Two sheet-metal levers of a laboratory clamp swing on one pin. From the middle of the clamp, the inner ears run from 19.1 to 21.4 mm on each side and the outer ears from 21.9 to 24.2 mm. All four ears are 2.28 mm aluminium with 6.5 mm holes. Between the inner ears the pin carries a loose spring sleeve with a 6.7 mm bore. The levers swing about 29° and load the pin with about 150 N, shared by the two sides. The pin goes in last, from one side, with the springs already wound, and must then stay put endwise with under 1 mm of play. Expect ethanol wipes and splashes of solvent. 4,000 are needed a year.

Splashes call for stainless, and 303 turns easily. Bright bar of 6.35 mm fits the 6.5 mm holes as it comes, so only the ends are machined: faced, chamfered and grooved.

The size follows the holes, not strength. With 75 N a side and 2.8 mm between the middles of neighbouring ears, the bending moment is 210 N mm, or about 8 MPa.

- **Retention:** a groove at each end, 5 mm in diameter and 0.75 wide, for a standard DIN 6799 size 5 clip. A headed pin would need thicker bar and more turning.
- **Groove position:** the inner edges lie 24.6 mm from the middle, 0.4 mm outside the ears, so the levers swing freely.
- **Length:** 54.7 mm, with 2 mm of metal outside each groove.
- **Ends:** 0.7 mm chamfers find the holes while the springs push the levers out of line.

The model, in OpenSCAD:

```openscad
// Pivot pin.

$fn = 96;

UPPER_HALF = 24.2;
PIN_D = 6.35;
PIN_END = 2;
PIN_CHAMFER = 0.7;
GROOVE_D = 5;
GROOVE_WIDTH = 0.75;
GROOVE_Y = UPPER_HALF + 0.4;
PIN_HALF = GROOVE_Y + GROOVE_WIDTH + PIN_END;

module pin_profile() {
    difference() {
        polygon([
            [0, -PIN_HALF],
            [PIN_D / 2 - PIN_CHAMFER, -PIN_HALF],
            [PIN_D / 2, -PIN_HALF + PIN_CHAMFER],
            [PIN_D / 2, PIN_HALF - PIN_CHAMFER],
            [PIN_D / 2 - PIN_CHAMFER, PIN_HALF],
            [0, PIN_HALF]
        ]);
        for (side = [0, 1])
            mirror([0, side])
                translate([GROOVE_D / 2, GROOVE_Y])
                    square([1, GROOVE_WIDTH]);
    }
}

module pin() {
    rotate_extrude()
        pin_profile();
}

pin();
```
